- Links a robot's mounting plate to a pin that comes up through a welding table, and fixes the robot's place there. Datum: the table's top.
- The plate's underside lies at 58 mm. It is 10 mm thick, with a reamed 16 mm hole; an M12 screw with a 24 mm washer comes down through it.
- The pin is 27.98 mm across and reaches 11.5 mm above the table. Its collar bears on the table from below, and an M12 screw comes up through its bore.
- The table's hole is 28 mm.
- Magnets beside the foot stand on the table and must touch it first.
- Load: 4.3 kN sideways at an emergency stop, from pin to plate.
- Indoors, with dust and spatter. 600 a year.

Everything here is round and on one axis, so the foot is turned from C45 bar and blackened. The body is 44 mm across. With its edges broken, that leaves a ring 6.5 mm wide round the 28 mm socket, which presses on the table when the lower screw is tightened, and a broad shoulder under the plate against the sideways load.

The sole ends 0.1 mm above the table, so the magnets seat first. The socket's ceiling lies at 12 mm, 0.5 mm beyond the pin's end, so the screw clamps the table and not the pin.

A 15.98 mm spigot centres the foot in the plate and stops 1 mm below its top, so the washer bears on the plate. The spigot's wall is under 2 mm, too thin for a useful M12 thread, so it is bored 12.5 mm and the thread starts below it, in the full body. Both threads are 20.5 mm long.

CAD program (build123d, mm):

```python
"""Table foot."""

import math
from dataclasses import dataclass
from build123d import *

FIT = 0.02  # off the spigot's diameter
LEAD = 0.5  # lead-in chamfer
PITCH = {2.5: 0.45, 3: 0.5, 4: 0.7, 5: 0.8, 6: 1, 8: 1.25, 12: 1.75, 20: 1.5}
PLATE = 10
MAGNET = (80, 60, 58)
BASE_Z = MAGNET[2] + PLATE
TABLE_HOLE = 28
FOOT, FOOT_CLEAR = 22, 0.1  # the foot's radius, and how far above the table it ends, just short of the magnets' faces
FOOT_SPIGOT, FOOT_SOCKET = 8, 12


def chamfered(corners):
    """The points of an outline; a corner given as (a, b, size) is chamfered."""
    points = []
    for k, (a, b, *size) in enumerate(corners):
        for other in (corners[k - 1], corners[(k + 1) % len(corners)]) if size else ():
            share = size[0] / math.dist((a, b), other[:2])
            points.append((a + (other[0] - a) * share, b + (other[1] - b) * share))
        if not size:
            points.append((a, b))
    return points


def section(corners, plane=Plane.XZ):
    """A sketch of an outline; on the XZ plane its points are (radius, z), to be revolved."""
    with BuildSketch(plane) as sketch:
        Polygon(*chamfered(corners), align=None)
    return sketch.sketch


def polar(radius, angle, z=0.0):
    return Vector(radius * math.cos(math.radians(angle)), radius * math.sin(math.radians(angle)), z)


def on_face(radius, z, angles, looks=1):
    """Places on a bolt circle, in a face that looks along +z (1) or -z (-1)."""
    return [Location(Plane(polar(radius, a, z), z_dir=(0, 0, looks))) for a in angles]


@dataclass
class Holes:
    """A pattern of like holes. Each place is a mouth, with its z out of the metal."""
    places: list
    d: float
    depth: float
    kind: str = "drill"  # or "ream" or "tap"
    blind: bool = False
    countersink: float = 0
    counterbore: tuple = ()  # diameter, depth
    above: float = 0  # how far the cut starts above the mouth, on a round or sloping face
    fine: float = 0  # pitch of a fine thread

    @property
    def pitch(self):
        return self.fine or PITCH.get(self.d, 0)

    @property
    def core(self):
        return round(self.d - self.pitch, 2 if self.d < 3 else 1) if self.kind == "tap" else self.d

    @property
    def drilled(self):
        """Depth of the drill's full diameter."""
        return self.depth + self.blind * {"tap": 2 * self.pitch, "ream": 0.6, "drill": 0}[self.kind]

    def moved(self, frame):
        return Holes([frame * p for p in self.places], *list(vars(self).values())[1:])


def cut_holes(patterns):
    for holes in patterns:
        r, top = holes.d / 2, holes.above
        wide = max(holes.countersink / 2, holes.counterbore[0] / 2 if holes.counterbore else r)
        outline = [(0, top + 0.01), (wide, top + 0.01)]
        if holes.countersink:
            outline = [(0, top + 0.01), (wide + top + 0.01, top + 0.01), (r, r - wide)]
        if holes.counterbore:
            outline += [(wide, -holes.counterbore[1]), (r, -holes.counterbore[1])]
        if holes.blind and holes.kind == "tap":
            outline += [(r, -holes.depth), (holes.core / 2, -holes.depth), (holes.core / 2, -holes.drilled), (0, -holes.drilled - 0.3 * holes.core)]
        else:
            outline += [(r, -holes.drilled), (0, -holes.drilled - 0.6 * r * holes.blind)]
        with BuildPart(mode=Mode.PRIVATE) as drill:
            revolve(section(outline), Axis.Z)
        with Locations(*holes.places):
            add(drill.part, mode=Mode.SUBTRACT)


def table_foot_section(slotted=False):
    spigot, socket = FOOT_SPIGOT - FIT / 2, TABLE_HOLE / 2
    sole = [(0, FOOT_CLEAR)] if slotted else [(0, FOOT_SOCKET), (socket, FOOT_SOCKET), (socket, FOOT_CLEAR, LEAD)]
    return [*sole, (FOOT, FOOT_CLEAR, 1), (FOOT, MAGNET[2], LEAD), (spigot, MAGNET[2]), (spigot, BASE_Z - 1, LEAD), (0, BASE_Z - 1)]


def table_foot_holes():
    """The upper thread begins under the spigot"""
    top, sleeve, thread = on_face(0, BASE_Z - 1, [0]), PLATE - 1, 20.5
    return [Holes(top, 12.5, sleeve, blind=True), Holes(top, 12, sleeve + thread, "tap", blind=True), Holes(on_face(0, FOOT_SOCKET, [0], -1), 12, thread, "tap", blind=True)]


with BuildPart() as foot:
    revolve(section(table_foot_section()), Axis.Z)
    cut_holes(table_foot_holes())

result = foot.part
```
